In a robot joint, a ring-shaped circuit board 40 mm across must be pressed against a thermal pad by its edge, and its heat led away. With the metal wall under the pad as datum, the board lies from 0.3 to 1.1 mm; it has 10 mm ears at 0° and 90° and a 4.5 mm fork at 45°, and connectors stand on the ears from a radius of 22.5 mm outward. The wall offers four M1.6 threads on a radius of 21.7 mm, every 90° from 33.75°; eight screw heads, 3 mm across, stand on it at a radius of 23.45 mm, every 45° from 22.5°, and a 2 mm dowel at 23.6 mm and 45°. The shell's bore is 51 mm, with 2.3 mm of height free; 1,500 a year.

Heat has to pass from the board's edge to the wall, which calls for metal. The rim is turned from 6061 tube, milled, and anodised gold.

It stands directly on the wall and is 1.7 mm high. A lip 0.6 mm thick reaches 0.6 mm over the board's edge and presses it down on the soft pad. The rim's own foot sets the height, so a fitter can't crush the board by overtightening.

The outside is 47.4 mm, which would run into the screw heads, so 4 mm scallops go round them and round the dowel, leaving 1.35 mm of metal inside. Under the lip it is cut away over the ears and the fork, with 0.6 mm of room on each side, so that it bridges them without a break in the ring. Notches in the lip clear the connectors. The four screws are countersunk, which keeps them below the motor's windings.

CAD program (CadQuery, mm):

```python
"""Board rim. Presses the board's edge toward the wall, and leads its heat away. It bridges the board's ears and fork.

Z is counted from the joint's mounting face: the wall under the pad is at z = 18.7 (WALL_BACK), and +Z points away from it, toward the motor.
"""

import math
import cadquery as cq

IN_END_PLAY = 0.1
EDGE = 0.2
SCREW_CLEAR = 1.8
SINK_D = 3.2
BUSH_L = 3
CARRIER_Z, CARRIER_T = 13.2, 1.5
CARRIER_BACK = CARRIER_Z + CARRIER_T
BUSH_Z = CARRIER_BACK + IN_END_PLAY
WALL_Z = BUSH_Z + BUSH_L + IN_END_PLAY
WALL_BACK = WALL_Z + 0.8
PAD_T = 0.3
BOARD_T = 0.8
BOARD_Z = WALL_BACK + PAD_T
BOARD_TOP = BOARD_Z + BOARD_T
RIM_BACK = BOARD_TOP + 0.6
BODY_D = 53
STACK_R = 23.45
STACK_ANGLES = [22.5 + 45 * k for k in range(8)]
DOWEL_ANGLE = 45
RIM_SCREWS = 4
RIM_SCREW_R = 21.7
RIM_SCREW_ANGLE = 33.75
MOTOR_ANGLE = 0
LINK_ANGLE = 90
PLUG_ANGLES = [MOTOR_ANGLE, LINK_ANGLE]
BOARD_D, BOARD_PLAY = 40, 0.2
EAR_W = 10
FORK_W = 4.5
EAR_PLAY = 0.6
NOTCH_X = 22.35
NOTCH_CORNER = 1.25
EARS = [(MOTOR_ANGLE, EAR_W), (DOWEL_ANGLE, FORK_W), (LINK_ANGLE, EAR_W)]
RIM_D, RIM_LIP_BORE, RIM_SCALLOP_D = 47.4, 38.8, 4
RIM_OUTSIDE = [
    (RIM_D / 2 - EDGE, WALL_BACK),
    (RIM_D / 2, WALL_BACK + EDGE),
    (RIM_D / 2, RIM_BACK - EDGE),
    (RIM_D / 2 - EDGE, RIM_BACK),
]
RIM_INSIDE = [
    ((BOARD_D + BOARD_PLAY) / 2 + EDGE, WALL_BACK),
    ((BOARD_D + BOARD_PLAY) / 2, WALL_BACK + EDGE),
    ((BOARD_D + BOARD_PLAY) / 2, BOARD_TOP),
    (RIM_LIP_BORE / 2, BOARD_TOP),
    (RIM_LIP_BORE / 2, RIM_BACK),
]


def polar(r, angle):
    return r * math.cos(math.radians(angle)), r * math.sin(math.radians(angle))


def receptacle_notch():
    """Notch in the lip, which clears a connector on one of the board's ears."""
    return (
        cq.Workplane("XY", origin=(NOTCH_X, 0, BOARD_TOP))
        .box(BODY_D / 2 - NOTCH_X, EAR_W + 2 * EAR_PLAY, RIM_BACK - BOARD_TOP, centered=(False, True, False))
        .edges("|Z")
        .fillet(NOTCH_CORNER)
    )


part = (
    cq.Workplane("XZ")
    .polyline(RIM_OUTSIDE + RIM_INSIDE[::-1])
    .close()
    .revolve(360, (0, 0, 0), (0, 1, 0))
)

part = (
    part.copyWorkplane(cq.Workplane("XY", origin=(0, 0, RIM_BACK)))
    .polarArray(RIM_SCREW_R, RIM_SCREW_ANGLE, 360, RIM_SCREWS)
    .cskHole(SCREW_CLEAR, SINK_D, 90)
)

scallops = (
    cq.Workplane("XY", origin=(0, 0, WALL_BACK))
    .pushPoints([polar(STACK_R, a) for a in [*STACK_ANGLES, DOWEL_ANGLE]])
    .circle(RIM_SCALLOP_D / 2)
    .extrude(RIM_BACK - WALL_BACK)
)
part = part.cut(scallops)

for angle, width in EARS:
    ear = cq.Workplane("XY", origin=(0, 0, WALL_BACK)).box(
        RIM_D, width + 2 * EAR_PLAY, BOARD_TOP - WALL_BACK, centered=(False, True, False)
    )
    part = part.cut(ear.rotate((0, 0, 0), (0, 0, 1), angle))

for angle in PLUG_ANGLES:
    part = part.cut(receptacle_notch().rotate((0, 0, 0), (0, 0, 1), angle))

result = part
```
